A touchscreen stands in front of a robot's chest and must feel solid. Design its support. Heights are from the floor, y forward from the robot's axis, x from the middle.

- Inside the chest is an upright face at y 44. Two M6 bolts go into it from the front at x 0, heights 846 and 878, and their heads clamp the support.
- The screen housing's back leans 30° from upright and passes through y 179, height 889. Measured up the slope from there, it has M4 screws at x ±18, 32 and 48 up, fitted from inside the housing. Its leads leave at 40 up, with a plug of 21 x 11.
- Between them the support passes a collar in the chest cover, 67 wide inside, from height 893 to 947. Two M4 screws, at x ±15, y 146, come up through the collar's floor to hold the cover.

The screen weighs about 1 kg, and people press 30 N anywhere, also downward on its lower edge at y 257. We need 60 a year.

One strip of steel can do this: up the inner face, forward through the collar, and up the screen's back. It is S235, 6 thick and 56 wide, laser-cut, bent twice and zinc plated. The hole for the leads starts only 2 mm from the second bend, the lower housing screws' holes less than 5 mm and the collar screws' holes 8 mm from it, and the upper bolt's hole less than 6 mm from the first bend. Holes in 6 mm steel should keep about 12 mm away; cut in the flat strip, these would be pulled out of shape. So all nine holes are drilled after bending, the five in the sloping leg from the screen's side, the collar's two from below and the bolts' two from behind, and the six for M4 tapped, before plating.

The worst load is a downward press on the lower edge. With the screen's weight it bends the upright leg by about 30 x 0.21 + 10 x 0.15 = 7.8 N m. At the upper bolt hole the section is 49.4 x 6²/6 = 296 mm³, so the stress is 26 MPa. That is low for steel; the thickness is there so that the screen doesn't nod when touched.

The 6 mm also gives enough thread for M4. The four housing screws and the two from the collar go straight into the bracket, so no nuts have to be held in a closed space.

The forward leg lies on the collar's floor at 893, which leaves the room above it for the leads. They pass through a 25 mm hole among the four screws, large enough for the plug.

The model, in FreeCAD:

```python
"""Screen bracket."""

import math

import FreeCAD as App
import Part
from FreeCAD import Vector


def sin(a):
    return math.sin(math.radians(a))


def cos(a):
    return math.cos(math.radians(a))


def tan(a):
    return math.tan(math.radians(a))


X, Y, Z = Vector(1, 0, 0), Vector(0, 1, 0), Vector(0, 0, 1)
CLEAR = {2.5: 2.9, 3: 3.4, 4: 4.5, 5: 5.5, 6: 6.6, 10: 10.5}
COVER = 2.5
SLEEVE = (0, 920, 72, 59, 10)
COLUMN = 40
COLUMN_Y = 20
BEAM_T = 4
BEAM_BOLTS = (846, 878)
BEAM_Y = COLUMN_Y + COLUMN / 2
SCREEN_AT = (0, 179, 889)
SCREEN_LEAN = 30
SCREEN_BRACKET_T, SCREEN_BRACKET_W = 6, 56
SCREEN_BRACKET_SCREWS = [(x, y) for x in (18, -18) for y in (32, 48)]
SLEEVE_SCREWS = [(15, 146), (-15, 146)]
SCREEN_LEAD_AT, SCREEN_ARM_Z = (0, 40), SLEEVE[1] - SLEEVE[3] / 2 + COVER
SCREEN_LEAD_D = 25

SCREEN_FRAME = App.Placement(
    Vector(*SCREEN_AT),
    App.Rotation(-X, Y * -sin(SCREEN_LEAN) + Z * cos(SCREEN_LEAN), Y * cos(SCREEN_LEAN) + Z * sin(SCREEN_LEAN), "ZXY"),
)


def holes(plane, points, d, start, end):
    """Round cutters at points of a plane, from start to end along its normal."""
    return [
        Part.makeCylinder(d / 2, end - start, Vector(x, y, start)).transformed(plane.toMatrix())
        for x, y in points
    ]


def outline(corners):
    """A closed face through corners (point, fillet radius)."""
    starts, ends, arcs = [], [], []
    for i, (point, radius) in enumerate(corners):
        start = end = point
        arc = None
        if radius:
            back = (corners[i - 1][0] - point).normalize()
            ahead = (corners[(i + 1) % len(corners)][0] - point).normalize()
            half = back.getAngle(ahead) / 2
            start = point + back * (radius / math.tan(half))
            end = point + ahead * (radius / math.tan(half))
            middle = point + (back + ahead).normalize() * (radius / math.sin(half) - radius)
            arc = Part.Arc(start, middle, end).toShape()
        starts.append(start)
        ends.append(end)
        arcs.append(arc)
    edges = []
    for i, arc in enumerate(arcs):
        if arc:
            edges.append(arc)
        edges.append(Part.LineSegment(ends[i], starts[(i + 1) % len(starts)]).toShape())
    return Part.Face(Part.Wire(edges))


def bent(path, t, radius):
    """The section of a bent strip: path is one of its faces, and the metal lies to the left of it."""
    ways = [(b - a).normalize() for a, b in zip(path, path[1:])]
    near, far = [], []
    for point, a, b in zip(path, [ways[0], *ways], [*ways, ways[-1]]):
        turn = a.cross(b).x
        other = point + X.cross(a + b) * (t / (1 + a.dot(b)))
        near.append((point, (abs(turn) > 1e-6) * (radius + t * (turn > 0))))
        far.append((other, (abs(turn) > 1e-6) * (radius + t * (turn < 0))))
    return outline(near + far[::-1])


def on_back(z):
    return Vector(0, SCREEN_AT[1] + (SCREEN_AT[2] - z) * tan(SCREEN_LEAN), z)


foot = BEAM_Y + BEAM_T + SCREEN_BRACKET_T
path = [
    Vector(0, foot, BEAM_BOLTS[0] - 12),
    Vector(0, foot, SCREEN_ARM_Z),
    on_back(SCREEN_ARM_Z),
    on_back(SCREEN_ARM_Z + 46),
]
section = bent(path, SCREEN_BRACKET_T, 6)
bracket = section.translated(X * (-SCREEN_BRACKET_W / 2)).extrude(X * SCREEN_BRACKET_W)

beam_face = App.Placement(Vector(0, 0, 0), App.Rotation(X, 90))
arm_face = App.Placement(Vector(0, 0, SCREEN_ARM_Z), App.Rotation())
cutters = holes(beam_face, [(0, z) for z in BEAM_BOLTS], CLEAR[6], -60, -30)
cutters += holes(SCREEN_FRAME, SCREEN_BRACKET_SCREWS, 4, -8, 1)
cutters += holes(arm_face, SLEEVE_SCREWS, 4, -1, 8)
cutters += holes(SCREEN_FRAME, [SCREEN_LEAD_AT], SCREEN_LEAD_D, -8, 1)

result = bracket.cut(cutters)
Part.show(result)
```
